- Where it works: between the cast lid and body of a motor's connection box, IP65, opened now and then for a cable change.
- Datum: the round end's centre, x toward that end.
- Body rim: outside width 37.6 mm, round at radius 18.8, straight to x = −62.5; mostly 1.5 mm wide.
- A screw tower inside the rim, 8.8 x 8.2 mm at its top, centred at (13.9, 0), is level with the rim and must be sealed too. The lid's 5.6 mm boss stands on it at (13.6, 0).
- Metal stops hold the lid 1 mm above rim and tower.
- Terminals at 230 V supply level lie just below the rim's plane, under the metal lid.
- Cast faces, not machined. 5,000 a year.

A frame-shaped gasket only 1.5 mm wide would be limp, easy to misplace and no help over the live terminals. A full sheet costs little more, since the frame's middle would be scrap anyway. It seals rim and tower together and puts an insulating layer under the metal lid.

The material is closed-cell EPDM foam, 1.5 mm thick. The stops squeeze it to 1 mm, a third of its thickness, which takes up the unevenness of cast faces with little force from the lid. After long squeezing it recovers only in part, so a sheet that stays close to 1 mm thick where the rim pressed it is replaced when the box is opened.

The outline follows the rim: 37.6 mm wide and 81 mm long, ending 0.3 mm short of the body's end face, with small radii at the two square corners. The only hole is 6 mm across and clears the boss by 0.2 mm all round, so the boss still reaches metal. A steel-rule die cuts outline and hole in one stroke.

The part in CadQuery (millimetres):

```python
"""Lid gasket. A full sheet: it seals rim and screw tower, and insulates the lid over the terminals."""

import cadquery as cq

FOAM_T = 1.5
BOX_W = 41
BOX_END = -64.5
LIP_T = 2
BOX_FACE = BOX_END + LIP_T
LID_SCREW_X = 13.6
RIM_T = 1.5
LID_PLAY = 0.2
RIM_W = BOX_W - 2 * (RIM_T + LID_PLAY)
LID_BOSS_D = 5.6


def box_plate(width, end, thickness, corner):
    """The box's outline in plan, as a plate: round toward +x, square at the other end."""
    return (
        cq.Workplane("XY")
        .moveTo(0, width / 2)
        .lineTo(end, width / 2)
        .lineTo(end, -width / 2)
        .lineTo(0, -width / 2)
        .threePointArc((width / 2, 0), (0, width / 2))
        .close()
        .extrude(thickness)
        .edges("|Z and <X")
        .fillet(corner)
    )


screw_hole = (
    cq.Workplane("XY")
    .center(LID_SCREW_X, 0)
    .circle(LID_BOSS_D / 2 + 0.2)
    .extrude(FOAM_T)
)

gasket = box_plate(RIM_W, BOX_FACE + 0.3, FOAM_T, 0.5).cut(screw_hole)

result = gasket
```
